In a prosthetic hand, a slip clutch sits on the shaft that drives the fingers. Its lower pressure plate must also stop the shaft at full opening.

Work from the shaft's axis and the plate's upper face, seen from above. The shaft is a 6 mm square with its corners turned to 7.4 mm. A bronze cone with a flat back, 19.4 mm across, bears on the upper face. A disc spring pushes from below on a circle of 16 mm with up to 1,050 N. The square begins 1.6 mm below the upper face.

An aluminium boss (6061-T6) stands beside the plate, hollowed to a radius of 10.3 mm. Its top lies 0.3 mm below the upper face. Across from the shaft, the frame's wall stands 11.8 mm from the axis, from 2 mm below the upper face downward. The shaft has 0.3 mm of end play upward, and the plate rises up to 0.8 mm more along it as the clutch's two cones wear. At full opening the boss's radial flank lies 52.5° counterclockwise from the normal of one of the square's flats, and the shaft arrives turning counterclockwise. The clutch can drive it there with 3.5 N m. We need 300 a year.

One piece can do both jobs. A disc of 20 mm backs the whole cone and turns 0.3 mm clear of the boss. The square hole is 6.1 mm with its corners at 7.55, so the plate slides along the shaft as the clutch is set, but turns with it.

An ear 5 mm wide reaches out to 11.5 mm, which keeps it 0.3 mm clear of the frame's wall as it swings past. Its leading flank is radial and lies at 52.5°, so it meets the boss flat.

On a flat plate of 1.5 mm the ear would overlap the boss by 1.2 mm of height. With the shaft at the top of its end play and the cones fully worn, only 0.1 mm of that is left: the ear would crush the boss's edge and could ride over it. So the plate's rim and ear reach 1.5 mm further down, round a recess of 17 mm for the disc spring. The boss's flank goes down past them to the frame's floor.

Ear and boss touch over 1.2 mm of radius and 2.7 mm of height. At 3.5 N m the force is 3,500/10.9 = 321 N, or 99 MPa on the aluminium. With the shaft up and the cones fully worn 1.6 mm of height is left, and 167 MPa, under the aluminium's yield point of 275 MPa.

The plate is 3 mm spring steel, hard enough for the ear's edge. The 1.5 mm left above the recess is stiff enough to carry the spring's force out to the cone. Laser cutting gives the hole and the ear in one setting, so their angle holds. A carbide cutter then mills the recess.

CAD program (FreeCAD, mm):

```python
"""Stop washer. The disc spring's seat lies at z = 0 and the upper face at z = 1.5; x is the normal of one of the square's flats."""

import math
import FreeCAD as App
import Part
from FreeCAD import Vector


def along(origin, heading, ahead, left=0):
    """The point so far ahead of origin, and so far to the left."""
    c, s = math.cos(math.radians(heading)), math.sin(math.radians(heading))
    return origin[0] + ahead * c - left * s, origin[1] + ahead * s + left * c


def meshed(turn, teeth, way, other_teeth):
    """How far a wheel is turned to mesh with one that is turned so, and from which it lies that way."""
    return way + 180 + 180 / other_teeth + (way - turn) * teeth / other_teeth


ORIGIN = (0, 0)
FINGER_AXIS = (-39, 6.5)
OPENING = 20
SECTOR, OUTPUT_PINION = (0.8, 49, -0.4), (0.8, 11, 0.4)
LARGE_GEAR, CARRIER_PINION = (0.5, 48, -0.3), (0.5, 12, 0.3)
OUTPUT_WAY = -30
GEARBOX_WAY = 200
OUTPUT_AXIS = along(FINGER_AXIS, OUTPUT_WAY, SECTOR[0] * (SECTOR[1] + OUTPUT_PINION[1]) / 2)
GEARBOX_AXIS = along(OUTPUT_AXIS, GEARBOX_WAY, LARGE_GEAR[0] * (LARGE_GEAR[1] + CARRIER_PINION[1]) / 2)
GEAR_BOSS_R = 6.5
STOP_WAY = GEARBOX_WAY - math.degrees(math.asin(GEAR_BOSS_R / math.dist(OUTPUT_AXIS, GEARBOX_AXIS)))  # from the output axis, the boss's flank that ends opening
SEAT_D = 7.4
SEAT_FLATS = 6
CLUTCH_D = 20
STOP_WASHER_T = 1.5  # above the disc spring's recess
STOP_RIM_DEPTH, SPRING_ROOM_D = 1.5, 17  # rim and ear reach so far below the spring's seat, to meet the boss when the cones are worn; the recess's diameter
OUTPUT_TURN = meshed(0, SECTOR[1], OUTPUT_WAY, OUTPUT_PINION[1])
STOP_EAR, STOP_EAR_WAY = (11.5, 5), STOP_WAY - OUTPUT_TURN - OPENING * SECTOR[1] / OUTPUT_PINION[1]  # reach and width; its flank lies on the boss at full opening


def clutch_plate_hole():
    flats = SEAT_FLATS + 0.1
    square = Part.makeBox(flats, flats, STOP_WASHER_T, Vector(-flats / 2, -flats / 2, 0))
    return Part.makeCylinder((SEAT_D + 0.15) / 2, STOP_WASHER_T).common(square)


def stop_washer_blank():
    reach, width = STOP_EAR
    height = STOP_RIM_DEPTH + STOP_WASHER_T
    corners = [Vector(*along(ORIGIN, STOP_EAR_WAY, ahead, left), -STOP_RIM_DEPTH)
               for ahead, left in ((0, 0), (0, -width), (reach - 1.3, -width), (reach, 0))]
    ear = Part.Face(Part.makePolygon(corners + corners[:1])).extrude(Vector(0, 0, height))
    disc = Part.makeCylinder(CLUTCH_D / 2, height, Vector(0, 0, -STOP_RIM_DEPTH))
    return disc.fuse(ear).removeSplitter()


washer = stop_washer_blank()
washer = washer.cut(Part.makeCylinder(SPRING_ROOM_D / 2, STOP_RIM_DEPTH, Vector(0, 0, -STOP_RIM_DEPTH)))  # recess for the disc spring
washer = washer.cut(clutch_plate_hole())

result = washer.removeSplitter()
Part.show(result)
```
